An angle sensor reads a robot wheel through a 4 × 2 mm magnet, and this part holds that magnet on the wheel's axis, its outer face 4.7 mm above the floor of the plastic hub's recess. The recess is 15.6 mm across and 1.7 mm deep in a hub 19 mm across; in its middle stands a boss 6.4 mm across and 1.4 mm high, from which the 3 mm motor shaft should end up projecting to 1.77 mm above the floor when the wheel is pressed on. The part must not disturb the magnet's field, it is glued in place, and 2,000 are made each year without a mould.

Steel would draw off the magnet's field, so the disc is aluminium. Being round throughout, it is turned from bar, then tumbled and polished.

A 15.5 mm spigot centres it in the hub with 0.05 mm all round for epoxy. The spigot is 2.2 mm long and stands on the recess floor, which holds the 19.5 mm flange 0.5 mm off the hub's face. Height therefore depends on one seat only.

Under the spigot a 12 mm recess clears the boss. Its depth of 1.77 mm makes it the shaft's end stop, so pressing the wheel on until it stops also sets the wheel's position along the shaft.

On the outside, a 4.05 mm pocket 1 mm deep centres the magnet and leaves half of it standing proud, towards the sensor. Between pocket and recess 0.93 mm of metal remains. Small chamfers lead in the magnet and the spigot.

The model, in OpenSCAD:

```openscad
/*
Hub disc. Bright aluminium with a square rim. The flange's back lies on z = 0,
and the spigot stands on the hub's web, the floor of its recess, at z = -2.2.
*/

$fn = 96;

TRACK = 73;
HUB_BORE = 15.6;
HUB_FACE = 1.7;
LEAD_IN = 0.3;
DISC_D = 19.5;
DISC_T = 1.5;
DISC_GAP = 0.5;  // it stands so far off the hub
SPIGOT_D = HUB_BORE - 0.1;
SPIGOT_L = HUB_FACE + DISC_GAP;  // it seats on the hub's web
RECESS_D = 12;
POCKET_D = 4.05;
POCKET_DEPTH = 1;
MOTOR_X = 29;  // the gearbox's face
SHAFT_L = 9.27;
RECESS_DEPTH = MOTOR_X + SHAFT_L - TRACK / 2;  // the shaft's end stops on the hub disc
eps = 0.01;

// flange and spigot, with the lead-in on the spigot's end
module body() {
    rotate_extrude()
        polygon([
            [0, -SPIGOT_L],
            [SPIGOT_D / 2 - LEAD_IN, -SPIGOT_L],
            [SPIGOT_D / 2, -SPIGOT_L + LEAD_IN],
            [SPIGOT_D / 2, 0],
            [DISC_D / 2, 0],
            [DISC_D / 2, DISC_T],
            [0, DISC_T]
        ]);
}

module recess() {
    translate([0, 0, -SPIGOT_L - eps])
        cylinder(d = RECESS_D, h = RECESS_DEPTH + eps);
}

// pocket with a chamfered mouth
module pocket() {
    translate([0, 0, DISC_T - POCKET_DEPTH])
        cylinder(d = POCKET_D, h = POCKET_DEPTH + eps);
    translate([0, 0, DISC_T - LEAD_IN])
        cylinder(r1 = POCKET_D / 2, r2 = POCKET_D / 2 + LEAD_IN + eps, h = LEAD_IN + eps);
}

difference() {
    body();
    recess();
    pocket();
}
```
